- Locks a drone's folding arm open. It is turned by hand and must stay in its lug when undone.
- Datum: the lug's inner face; the screw's axis is square to it.
- Lug: a 7 mm reamed bore, 6.5 mm deep from the inner face, then 5 mm of M5 thread to the outside.
- Facing part: 0.5 mm away when the arm is open, with a 60° conical seat, 7.2 mm at its mouth. The seat lies 0.2 mm off the screw's axis, on the side toward which the joint must be drawn.
- A knob with a 4.00 mm bore, 10 mm long, is pressed on outside the lug.
- Load: 620 N across the tip in flight, with constant vibration. The screw must not turn by itself.
- Wet with fertiliser; 1,200 a year.

The tip carries the load sideways, so it needs guiding close to the seat, clear of the thread. I turn the screw in one piece from 303 stainless, which suits small lathe work and stands the wet if it is rinsed daily.

The nose is 6.97 mm in the 7 mm bore and ends in a plain 60° cone, 2.5 mm long. Since the seat is offset, driving the cone in pulls the joint shut. A side load of 620 N pushes back with at most 620 × tan 30° = 360 N, which the M5 thread holds.

The nose is wider than the thread. The screw therefore goes in from the inside, and its shoulder stops on the bore's floor when undone. With the knob on, it can't be lost. Full travel is 3 mm, under four turns.

A groove 5.5 mm in diameter and 1.4 mm wide takes an O-ring with 1 mm cord, which drags in the bore against vibration. The stem has a fine straight knurl, 4.05 mm over its 25 crests. A plain stem of 4.01 mm, a light press, wouldn't surely hold the knob: a 4 mm bore reamed to H7 may be 0.012 mm over size, and the stem is then 0.002 mm loose in it. The crests keep 0.038 mm of press even there, and still pass through the lug's M5 thread, which is at least 4.13 mm inside. They are narrow, because a plain stem this tight would upset the screw's 3.8 mm neck under the press.

CAD program (FreeCAD, mm):

```python
"""Lock screw."""

import math
import FreeCAD as App
import Part
from FreeCAD import Vector

LEAD_IN = 0.5


def tan(a): return math.tan(math.radians(a))


RUNNING = 0.03
LUG_T = 12
NOSE_D, NOSE_LONG, CONE_LONG, CONE_ANGLE, NOSE_COLLAR = 7, 6.5, 2.5, 60, (6.5, 0.6)  # the nose is wider than the thread, so the screw is captive
DRAG_BORE = 5.5
DRAG_GROOVE = 1.4
LOCK_D, LOCK_RELIEF, LOCK_END_D, LOCK_SPARE = 5, (3.8, 1.2), 4, 0.7
KNOB_LONG = 10
KNOB_PRESS = 0.05  # over the knurl's crests, which must pass through the lug's M5 thread
KNURLS, KNURL_DEEP = 25, 0.25  # narrow crests grip the knob without upsetting the screw under the press
LOCK_LONG = CONE_LONG + LUG_T + LOCK_SPARE
NOSE_GROOVE = NOSE_LONG - NOSE_COLLAR[1] - DRAG_GROOVE
LOCK_NOSE = [(NOSE_D - RUNNING - 2 * CONE_LONG * tan(CONE_ANGLE / 2), 0), (NOSE_D - RUNNING, CONE_LONG), (NOSE_D - RUNNING, NOSE_GROOVE)]
LOCK_WAIST = [(DRAG_BORE, NOSE_GROOVE), (DRAG_BORE, NOSE_GROOVE + DRAG_GROOVE), (NOSE_COLLAR[0], NOSE_GROOVE + DRAG_GROOVE), (NOSE_COLLAR[0], NOSE_LONG),
              (LOCK_RELIEF[0], NOSE_LONG), (LOCK_RELIEF[0], NOSE_LONG + LOCK_RELIEF[1]), (LOCK_D, NOSE_LONG + LOCK_RELIEF[1])]
LOCK_STEM = [(LOCK_D, LOCK_LONG), (LOCK_END_D + KNOB_PRESS, LOCK_LONG), (LOCK_END_D + KNOB_PRESS, LOCK_LONG + KNOB_LONG - LEAD_IN), (LOCK_END_D - 0.6, LOCK_LONG + KNOB_LONG)]
profile = [(0, 0), *LOCK_NOSE, *LOCK_WAIST, *LOCK_STEM, (0, LOCK_LONG + KNOB_LONG)]

points = [Vector(d / 2, 0, z) for d, z in profile]
screw = Part.Face(Part.makePolygon(points + points[:1])).revolve(Vector(0, 0, 0), Vector(0, 0, 1), 360)

# the stem's straight knurl
r = (LOCK_END_D + KNOB_PRESS) / 2
corners = [Vector(r + x, y, LOCK_LONG) for x, y in [(KNURL_DEEP, 0), (0, KNURL_DEEP), (-KNURL_DEEP, 0), (0, -KNURL_DEEP)]]
groove = Part.Face(Part.makePolygon(corners + corners[:1])).extrude(Vector(0, 0, KNOB_LONG))
grooves = [groove.rotated(Vector(0, 0, 0), Vector(0, 0, 1), i * 360 / KNURLS) for i in range(KNURLS)]

result = screw.cut(grooves).removeSplitter()
Part.show(result)
```
